Each driven wheel of a rover gets its torque through a straight shaft from the differential to a universal joint. Distances are along the shaft from the vehicle's centreline.

- Differential gear: 6 mm bore with a flat 2.43 mm from the axis, from 4.3 to 10 mm. Its outer mouth is countersunk at 45 degrees to 7 mm across, 1 mm deep at the flat. A 3 mm cross pin lies at 0.
- Bearing journal of the differential: 6.1 mm bore, from 10 to 21 mm.
- Rubber shaft seal for 6 mm, 23 to 27 mm.
- Ball bearing, 6 mm bore, 108 to 113 mm.
- Joint yoke: 6 mm bore, 113 to 123.5 mm, with an M4 set screw at 118.5 mm.
- The shaft goes in last, from the outside, and has to find the gear blind.
- Torque 3.2 N m at peak; 130 rpm, both ways.
- Grease inside, wet grass outside.

Yearly need: six.

Everything on this shaft has a 6 mm bore, so it can be one plain diameter that slides in from the outside. It runs from 3.2 to 123 mm, clear of the cross pin and 0.5 mm short of the yoke's mouth.

The gear's flat is the hard spot. Only half its width bears, and the countersink, the shaft's taper and its rounded edges take a little of that, which leaves about 1.7 x 4.8 mm, some 1.15 mm off the axis. At 3.2 N m that is 2.8 kN, or roughly 340 MPa. I therefore take 420 stainless, hardened to about 48 HRC, whose yield of over 1200 MPa is far above that. After hardening it is ground without centres, which suits the seal's lip and the bearing.

Two flats, 2.4 mm from the axis and 7 mm long, are milled before that. The inner one ends at 10.2 mm in a slope, whose corners stop in the gear's countersink if the shaft is pushed some 0.8 mm too far, still 0.9 mm clear of the cross pin. The outer one lies under the set screw. A taper at the inner end helps it find the gear when it is pushed and turned.

On its way in, the inner end also passes through the seal's rubber lip. A 0.3 mm chamfer would meet the lip 5.4 mm across, where a seal for 6 mm wants 4.5 mm, and a plain flat would follow with sharp edges and an upright step of 0.6 mm. Both can cut the lip. The end therefore tapers to 4.5 mm across over a length of 2 mm, and the inner flat rises to the full round over 1.2 mm. After grinding, which would sharpen them again, the edges of taper, flat and slope are rounded by 0.2 mm and polished. They are so blunt that this takes less than 0.05 mm off them, and the model leaves it out.

CAD program (OpenSCAD, mm):

```openscad
// Output shaft. The end of its inner flat stops on the side gear.

$fn = 96;

ARM_Y = 131;
FORK_DEPTH = 7.5;
SHAFT_D = 6;
SHAFT_FLAT = 2.4;
OUTPUT_FROM = 3.2;
OUTPUT_FLAT = 7;
LIP_TAPER_D = 4.5;  // opens the seal's lip on the way in
LIP_TAPER = 2;
FLAT_SLOPE = 1.2;  // lifts the lip from the inner flat to the full round
OUTPUT_TO = ARM_Y - FORK_DEPTH - 0.5;
LEAD = 0.3;
eps = 0.01;

// The flat of a 6 mm shaft, facing +x. Beyond its end it rises to the full round over the length of the slope.
module flat(start, end, slope = 0) {
    top = SHAFT_D - SHAFT_FLAT;  // as far above the round as the flat lies below it
    rotate([90, 0, 0])
        linear_extrude(2 * SHAFT_D, center = true)
            polygon([[SHAFT_FLAT, start], [top, start], [top, end + 2 * slope], [SHAFT_FLAT, end]]);
}

difference() {
    rotate_extrude()
        polygon([
            [0, OUTPUT_FROM],
            [LIP_TAPER_D / 2, OUTPUT_FROM],
            [SHAFT_D / 2, OUTPUT_FROM + LIP_TAPER],
            [SHAFT_D / 2, OUTPUT_TO - LEAD],
            [SHAFT_D / 2 - LEAD, OUTPUT_TO],
            [0, OUTPUT_TO]
        ]);

    // The edges of the inner flat, its slope and the taper are rounded by 0.2 and polished after grinding, which isn't drawn
    flat(OUTPUT_FROM - eps, OUTPUT_FROM + OUTPUT_FLAT, FLAT_SLOPE);
    flat(OUTPUT_TO - OUTPUT_FLAT, OUTPUT_TO + eps);
}
```
